- Holds a bare circuit board on a table-top exhibit and keeps its solder joints off the surface below.
- Board: 88 x 56 x 1.6 mm, corners R2. Datum: its centre, x along its length. Three 2.2 mm holes at (-26, 10), (-26, -10) and (40, 24).
- Solder tails stand up to 3 mm below the board.
- A socket overhangs the board's end at x = -44 by 6 mm. A card is pushed into it toward +x with about 30 N, and the tray should run on beneath the socket.
- Plugs and wires come in above the board on the other three sides, so nothing may stand higher than the board's top there.
- It lies loose on a flat surface, indoors. One is needed, so no tooling.

With one to make and no tooling, I print it in PETG, on its floor. Every wall rises straight up, so it needs no support.

The board lies in a rebate with 0.3 mm of play all round, on a ledge 5 mm above the tray's underside. The floor is 1.2 mm thick, which leaves 3.8 mm for the 3 mm solder tails. The rim is 6.2 mm high and the board's top 6.6 mm, so plugs and wires pass over it freely.

Three bosses of 5.5 mm stand under the board's holes, with 1.6 mm pilots for 2 mm tapping screws. A 6 mm screw leaves 4.4 mm below the board and ends 0.6 mm above the tray's underside. Pushing the card in puts about 10 N on each screw, or 10 / (2 x 4) = 1.3 MPa on the plastic.

At the socket's end the tray runs on by 13 mm, as a second shallow pocket behind its own 1.6 mm wall. Overall it is 104.8 x 59.8 mm.

CAD program (build123d, mm):

```python
"""Controller tray. The board lies in a rebate, and is screwed to three bosses; a lip runs on under the edge socket and the card."""

from build123d import *

SCREW_PILOT = 1.6
PCB_L, PCB_W, PCB_T, PCB_R, PCB_Z = 88, 56, 1.6, 2, 5
TRAY_WALL, TRAY_FLOOR, TRAY_PLAY, TRAY_LEDGE, TRAY_RIM, TRAY_LIP = 1.6, 1.2, 0.3, 1.5, 1.2, 13
BOARD_SCREWS, BOSS_D, LEAD_IN = [(-26, 10), (-26, -10), (40, 24)], 5.5, 0.4  # the three screws, each with a boss under it

length, width, top = PCB_L + 2 * TRAY_PLAY, PCB_W + 2 * TRAY_PLAY, PCB_Z + TRAY_RIM
with BuildPart() as part:
    with BuildSketch(), Locations((-TRAY_LIP / 2, 0)):
        RectangleRounded(length + 2 * TRAY_WALL + TRAY_LIP, width + 2 * TRAY_WALL, PCB_R + TRAY_WALL)
    extrude(amount=top)
    with BuildSketch(Plane.XY.offset(PCB_Z)):
        RectangleRounded(length, width, PCB_R)
    extrude(amount=PCB_T, mode=Mode.SUBTRACT)
    chamfer(part.edges().group_by(Axis.Z)[-1], LEAD_IN)
    with BuildSketch(Plane.XY.offset(TRAY_FLOOR)):
        RectangleRounded(length - 2 * TRAY_LEDGE, width - 2 * TRAY_LEDGE, PCB_R)
        with Locations((-(length + TRAY_LIP + TRAY_WALL) / 2, 0)):
            RectangleRounded(TRAY_LIP - TRAY_WALL, width, PCB_R)
        with Locations(*BOARD_SCREWS):
            Circle(BOSS_D / 2, mode=Mode.SUBTRACT)
    extrude(amount=top, mode=Mode.SUBTRACT)
    with Locations(*[(x, y, PCB_Z) for x, y in BOARD_SCREWS]):
        CounterSinkHole(SCREW_PILOT / 2, SCREW_PILOT / 2 + LEAD_IN, counter_sink_angle=90)

result = part.part
```
